- Separates a wheel well from the front pulley of a belt drive, so that neither hands nor stones reach the belt.
- Datum: x ahead of the axle, z above ground, in mm.
- Pulley: 176 mm across, centred at x 250, z 460; its end lies about 50 mm inboard of the guard's plane.
- M6 threads in four tabs, all in one upright plane: (140, 705), (360, 705), (160, 385), (360, 385).
- Steel rails: one with its top at z 370, one with its underside at z 720.
- Suspension lugs pass through the plane up to x 119 and z 515.
- Behind x 94 a second guard takes over.
- Inboard of the joint between the two guards stands a steel post, x 75 to 115. Ahead, a cross panel at x 392 shuts off the wheel well.
- A 5 mm brake lead crosses at (175, 660).
- Wet, stony; removed for belt service. 10 a year.

All four tabs lie in one plane, so the guard is a flat sheet with no bends: 2 mm 5052 aluminium, laser-cut and powder-coated. It only has to stop a hand or a stone.

The outline runs from z 360, 10 mm down over the lower rail, to z 716, just under the upper one. Ahead it ends at x 385, 7 mm short of the cross panel. Its rear edge is stepped. Above z 520 it reaches back to x 96, 2 mm from the second guard. Below that it stops at x 122, which clears the suspension lugs by 3 mm.

The screw holes are 7.5 mm for M6, so welded tabs may be a little out of place. A 10 mm hole takes a rubber grommet for the brake lead. A closed hole would keep the guard threaded on the lead, and it could not be taken away for belt service. So a 6 mm slot runs from the hole straight up to the top edge, 56 mm above the hole's centre: the grommet pulls out along the lead, and the 5 mm lead slips out through the slot. The slot is too narrow for a finger, and lets in no bigger stone than the 7 mm gap at the cross panel does. Mechanics handle this sheet at each belt change, so its outline is broken by 0.3 mm on both faces, and corners have a 4 mm radius, those at the slot's mouth 1 mm.

The part in build123d (millimetres):

```python
"""Front belt guard."""

from build123d import *

Z = Vector(0, 0, 1)
EDGE_BREAK = 0.3  # on cut edges that a hand meets
SKIN = 2
POST_X = 95
LUG_T = 4
PIVOT_GAP = 40
FRONT_RAIL_Z = 350
GUARD_XS = (-200, 385)
GUARD_ZS = (440, 716)
GUARD_STEP_Z = 520
GUARD_LEAD_AT = (175, 660)
LEAD_SLOT = 6  # the brake lead, 5 thick, leaves through it when the guard comes off
GUARD_SCREWS = {"rear": [(-180, 705), (-130, 545), (60, 620)], "front": [(140, 705), (360, 705), (160, 385), (360, 385)]}


def outline(points, plane=Plane.XY):
    """A closed sketch through points (u, v), or (u, v, corner radius)."""
    with BuildSketch(mode=Mode.PRIVATE) as sketch:
        with BuildLine():
            Polyline(*[point[:2] for point in points], close=True)
        make_face()
        for u, v, radius in (point for point in points if len(point) == 3):
            fillet(sketch.vertices().sort_by_distance((u, v, 0))[0], radius)
    return plane * sketch.face()


def plate(points, thickness, plane=Plane.XY, mode=Mode.ADD):
    extrude(outline(points, plane), thickness, dir=plane.z_dir, mode=mode)


def break_rim(panel, *outward):
    """Breaks the outline of a flat panel or a tube, on the faces that look these ways."""
    faces = [max(panel.faces(), key=lambda face: face.center().dot(way)) for way in outward]
    chamfer([edge for face in faces for edge in face.outer_wire().edges()], EDGE_BREAK)


def belt_guard(corners, screws):
    """Shuts the left wheel well off from the variator; drawn flat in (x, z)."""
    plate([(x, z, 4) for x, z in corners], SKIN)
    with Locations(*screws):
        Hole(7.5 / 2)


broken = True

low, high, x, outer = FRONT_RAIL_Z + 10, GUARD_ZS[1], GUARD_XS[1], POST_X + PIVOT_GAP / 2 + LUG_T + 3
lead_x, lead_z = GUARD_LEAD_AT
left, right = lead_x - LEAD_SLOT / 2, lead_x + LEAD_SLOT / 2
with BuildPart() as guard:
    belt_guard([(outer, low), (x, low), (x, high), (POST_X + 1, high), (POST_X + 1, GUARD_STEP_Z), (outer, GUARD_STEP_Z)], GUARD_SCREWS["front"])
    plate([(left, lead_z, 2), (right, lead_z, 2), (right, high + 1), (left, high + 1)], SKIN, mode=Mode.SUBTRACT)
    fillet(guard.edges().filter_by(lambda edge: (edge.center() - Vector(lead_x, high, SKIN / 2)).length < LEAD_SLOT), 1)  # the slot's mouth
    if broken:
        break_rim(guard, Z, -Z)
    with Locations(GUARD_LEAD_AT):  # after the edges are broken: the grommet sits on the full thickness
        Hole(5)

result = guard.part
```
